We need 100,000 small wheels a year for the steered ends of a pool robot. Each runs on a fixed 4 mm pin, 19 mm above the floor, between two cheeks that stand 13.3 mm apart at the pin and 12.9 mm apart 18 mm above it. A plate closes the space 20.9 mm above the pin. With the robot level the wheel must hang about 1 mm clear of the floor, because the robot rocks onto whichever end is leading. It then rolls at 16 m/min, flooded, in chlorinated water with fine grit and no lubricant. Setting the robot down full of water can load it with 45 N.

Hanging 1 mm clear of the floor from a pin at 19 mm fixes the radius at 18 mm, and at 16 m/min that means about 140 rpm. At that speed a plain bore is enough. It measures 4.3 mm in the middle and 4.5 mm at the ends, loose enough for grit to wash through. Averaged over the 12 mm width, 45 N is about 1 MPa on the pin; the taper puts more of it in the middle.

PP suits the pool water and slides on steel. The section is an I: a 2.4 mm web in the middle with hub and rim standing out to both sides. That keeps the walls between 2 and 3 mm, and lets the mould part in the middle plane with equal halves. The web is nearly as thick as the 2.7 mm rim it meets, so a shallow sink mark can run round the middle of the tread; the wheel rolls as well with it. The rim's edges are bevelled so that they don't dig into a pool liner.

CAD program (CadQuery, mm):

```python
"""Steering wheel."""

import cadquery as cq

CASTOR_R, CASTOR_W = 18, 12


def spun(profile):
    """A round solid about Z from its (radius, height) corners."""
    return cq.Workplane("XZ").polyline(profile).close().revolve(360, (0, 0), (0, 1))


h, r = CASTOR_W / 2, CASTOR_R
half = [(2.25, h), (4.4, h), (4.5, 1.2), (r - 2.7, 1.2), (r - 2.5, h), (r - 1, h), (r - 0.1, h - 1)]

result = spun([(2.15, 0), *half, (r, 0), *((x, -z) for x, z in half[::-1])])
```
